Two of these stand upright in a drone's nose, one each side of the flight camera, so we need 800 a year. Coordinates are y toward the tail and z up from the ground.

The floor's top is at z 8; it is 3 mm thick and ends at y -94.5. The deck's underside is at z 51 and it is 2 mm thick. Both have slots of 4.1 x 2.1 mm centred at y -87.5 and -73. Posts 43 mm long set the gap, and the deck is screwed down on them near the nose.

The camera pivots at y -98.5, z 31. Its soft mount plugs into an opening 9.4 mm high about that height: top edge from y -106.3 to -90.5, bottom edge from -110.5 to -94.7. An M3 cross spacer joins both plates at y -109.5, z 12.5. The plates must not rattle, and no separate fasteners may hold them to floor or deck.

With no fasteners of its own at floor or deck, the plate has to be trapped. I make it 2 mm phenolic laminate, routed, which suits the 2.1 mm slots. Four tabs, 4 mm long, enter floor and deck. The shoulders stand at z 51.2, 0.2 mm above the posts, for the deck screws to press on them and stop any rattle. Routing holds about 0.1 mm and the posts' length about 0.05 mm, so with shoulders only 0.04 mm above the posts a plate could end 0.11 mm short of the deck and rattle. 0.2 mm still leaves 0.05 mm to press on at worst, and at most 0.35 mm, which the deck takes up by bowing.

A router leaves round inside corners, which would hold the shoulders off their seats. Round reliefs of 1.2 mm radius beside each tab remove them. The tab tips have 0.4 mm chamfers to find their slots.

The front runs forward to y -118 to surround the camera opening and the spacer hole, and drops to z 5 ahead of the floor with 0.4 mm of clearance. Behind the camera the outline is cut away and two windows save weight. The plate is flat and has only through-cuts, so the same part serves left and right.

The model, in CadQuery:

```python
"""Camera plate. Lies flat: its x is the frame's y, its y the frame's z."""

import cadquery as cq

M3_HOLE = 3.2
CORNER = 1.2  # smallest inside radius of a routed outline
LEAD_IN = 0.4
BOTTOM_T = 3
TOP_T = 2
CHEEK_T = 2
SOLE_T = 8  # height of the floor's top above the ground
STANDOFF_L = 43
FLOOR_Z = SOLE_T
BOTTOM_Z = FLOOR_Z - BOTTOM_T
TOP_Z = FLOOR_Z + STANDOFF_L
DECK_Z = TOP_Z + TOP_T
NOSE_Y = -94.5
TAB_Y, TAB_L, TAB_PROUD = (-87.5, -73), 4, 1
CHIN_Y = NOSE_Y - 0.4
SHOULDER_Z = TOP_Z + 0.2  # more than routing and post length vary, so that the deck screws always draw the deck down on the camera plates
CHEEK_OUTLINE = [(CHIN_Y, FLOOR_Z), (CHIN_Y, BOTTOM_Z), (-109.5, BOTTOM_Z, 1), (-118, 15.5, 1), (-117, 26.5, 1), (-107, 46.5, 1),
                 (-100.5, SHOULDER_Z, 1), (-58, SHOULDER_Z), (-58, 45, 1), (-72, 29.5, 3), (-72, 20, 3), (-63.5, 14, 1), (-63.5, FLOOR_Z)]
CHEEK_WINDOWS = [[(-85.5, 29.5, CORNER), (-77.5, 24, CORNER), (-81.5, 43, CORNER), (-88, 43, CORNER)],
                 [(-76.5, 36.5, CORNER), (-66, 44.5, CORNER), (-66, 47.5, CORNER), (-76.5, 47.5, CORNER)]]
SPACER_AT = (-109.5, 12.5)
CAMERA_AT = (-98.5, 31)
MOUNT_Y, MOUNT_H = -2, 9.4  # middle and height of the mount's window, about the camera's pivot
MOUNT_WINDOW = [(MOUNT_Y + side * y, side * z, CORNER) for side in (1, -1) for y, z in ((10, MOUNT_H / 2), (-5.8, MOUNT_H / 2))]


def outline(corners):
    """A plate, CHEEK_T thick, through corners (x, y) or (x, y, radius)."""
    shape = cq.Workplane("XY").polyline([c[:2] for c in corners]).close().extrude(CHEEK_T)
    for x, y, radius in (c for c in corners if len(c) == 3):
        shape = shape.edges(cq.selectors.NearestToPointSelector((x, y, CHEEK_T / 2))).fillet(radius)
    return shape


reliefs = [(y + end * (TAB_L / 2 + CORNER), root) for y in TAB_Y for root in (FLOOR_Z, SHOULDER_Z) for end in (-1, 1)]
reliefs.append((CHIN_Y + CORNER, FLOOR_Z))
plate = outline(CHEEK_OUTLINE).cut(cq.Workplane("XY").pushPoints(reliefs).circle(CORNER).extrude(CHEEK_T))

for root, tip in ((FLOOR_Z, BOTTOM_Z), (SHOULDER_Z, DECK_Z + TAB_PROUD)):
    tabs = (
        cq.Workplane("XY")
        .pushPoints([(y, (root + tip) / 2) for y in TAB_Y])
        .rect(TAB_L, abs(tip - root))
        .extrude(CHEEK_T)
    )
    plate = plate.union(tabs)

plate = (
    plate.edges("|Z")
    .filter(lambda e: e.Center().x > NOSE_Y and not FLOOR_Z - 1 < e.Center().y < TOP_Z + 1)
    .chamfer(LEAD_IN)
)

for window in (*[outline(w) for w in CHEEK_WINDOWS], outline(MOUNT_WINDOW).translate((*CAMERA_AT, 0))):
    plate = plate.cut(window)

result = plate.faces(">Z").workplane(origin=(0, 0, 0)).pushPoints([SPACER_AT]).hole(M3_HOLE)
```
